The steering tiller of a small warehouse robot is a steel box tube, 60.3 x 31.75 mm outside with 2.5 mm walls and inner corners of 1.5 mm. Its open top end needs a closure that carries two travel push buttons. Each button has an M16 x 1 barrel 25 mm long and a rim of 19 mm, and they sit side by side, 28 mm apart, on the tube's centre. Their leads are plugged in from behind before the closure goes on, and a fitter must be able to take it off again to change a button. Thumbs press with perhaps 50 N, and the tiller gets knocked. The tube is powder coated. The yearly need is 200.

A block let into the tube leaves no edge to catch a hand and passes knocks to the tube's walls. It is laser-cut from 12.7 mm S235, 54.7 x 26.15 mm, which leaves 0.3 mm at each side for the coats. It lies against the tube's front wall, with 0.6 mm free at the back.

The buttons screw straight into two M16 x 1 threads, so no nuts are needed inside the tube. One M5 screw through the front wall holds the cap. Its blind thread, 10 mm deep, enters the front edge midway between the buttons, where 12 mm of steel stand between the two bores; at least 3.5 mm remain on each side of it. The plate's thickness comes from this thread, which keeps 3.85 mm above and below.

The model, in CadQuery:

```python
"""Tiller cap."""

import cadquery as cq

BAR_W = 60.325
BAR_D = 31.75
BAR_WALL = 2.5
CAP_T, CAP_PLAY, CAP_THREAD = 12.7, 0.3, 10  # the cap is let into the bar's end, and one screw holds it
TRAVEL_BUTTON_X = 14
SIDES = (-1, 1)


def tapped_end(d, depth, place):
    """A blind thread, with the tap drill's run-on and point, from the place's origin along its y."""
    core, run = {5: 4.2, 6: 5, 8: 6.8, 12: 10.2}[d] / 2, depth + d / 2
    profile = [(0, 0), (d / 2, 0), (d / 2, depth), (core, depth), (core, run), (0, run + 0.6 * core)]
    return place.polyline(profile).close().revolve(360, (0, 0), (0, 1))


CAP_SCREW = (0, -BAR_D / 2 + BAR_WALL, -CAP_T / 2)  # on the inner face of the tube's front wall


def bar_inside():
    """What fits into the bar and lies against its front wall."""
    return (
        cq.Sketch()
        .push([(0, -CAP_PLAY)])
        .rect(BAR_W - 2 * (BAR_WALL + CAP_PLAY), BAR_D - 2 * (BAR_WALL + CAP_PLAY))
        .reset()
        .vertices()
        .fillet(2)
    )


# the buttons are screwed in and plugged up before it goes into the bar
cap = cq.Workplane("XY").placeSketch(bar_inside()).extrude(-CAP_T)
buttons = (
    cq.Workplane("XY")
    .pushPoints([(s * TRAVEL_BUTTON_X, 0) for s in SIDES])
    .circle(16 / 2)  # M16 x 1
    .extrude(CAP_T + 1, both=True)
)
cap = cap.cut(buttons)
cap = cap.cut(tapped_end(5, CAP_THREAD, cq.Workplane("XY", origin=CAP_SCREW)))

result = cap
```
